- The soft face of a vacuum gripper that lifts sealed cartons by their tops.
- It covers the underside of a flat plate, 180 x 330 mm. Datum: the plate's centre, y along the 330.
- Air is drawn through eight small holes in the plate at x = ±42, y = ±40 and ±120. Each should serve its own part of the carton.
- Cartons: 260 x 420 on top, up to 25 kg. Where the flaps meet, a groove 2 mm wide and 2 deep runs along x = 0.
- Vacuum 40 kPa; the grip must hold four times the carton's weight.
- At each pick the gripper goes down about 4 mm further than first touch, 8 times a minute.
- 60 grippers a year.

Four times 25 kg is 981 N, which at 40 kPa needs 245 cm². I cut one window round each air hole, 60 x 60 mm with 10 mm corner radii. Eight of them make 281 cm² and hold 1125 N. Separate windows also mean that a leak at one spot costs only that cell.

The flap groove decides the middle. The two rows of windows leave a web 24 mm wide along x = 0, so 11 mm of foam seals on each side of the groove and no window opens into it. The other webs are 20 mm wide and the border is 15 to 18.

The foam is 12 mm thick. Pressed in by 4 mm it is squeezed by a third, enough to follow an uneven carton without going solid. Laser cutting from sheet needs no die.

The model, in CadQuery:

```python
"""Grip foam."""

import cadquery as cq

SIDES = (-1, 1)  # the two rows of windows, at -x and +x
FOAM_T = 12
HEAD_W = 180
HEAD_L = 330
CELL_X = 42
CELL_YS = (-120, -40, 40, 120)
CELL = 60
CELLS = [(s * CELL_X, y) for s in SIDES for y in CELL_YS]

windows = (
    cq.Workplane("XY")
    .pushPoints(CELLS)  # 281 cm2 in all: 1125 N at 40 kPa
    .rect(CELL, CELL)
    .extrude(FOAM_T)
    .edges("|Z")
    .fillet(10)
)

result = (
    cq.Workplane("XY")
    .rect(HEAD_W, HEAD_L)
    .extrude(FOAM_T)
    .edges("|Z")
    .fillet(6)
    .cut(windows)
)
```
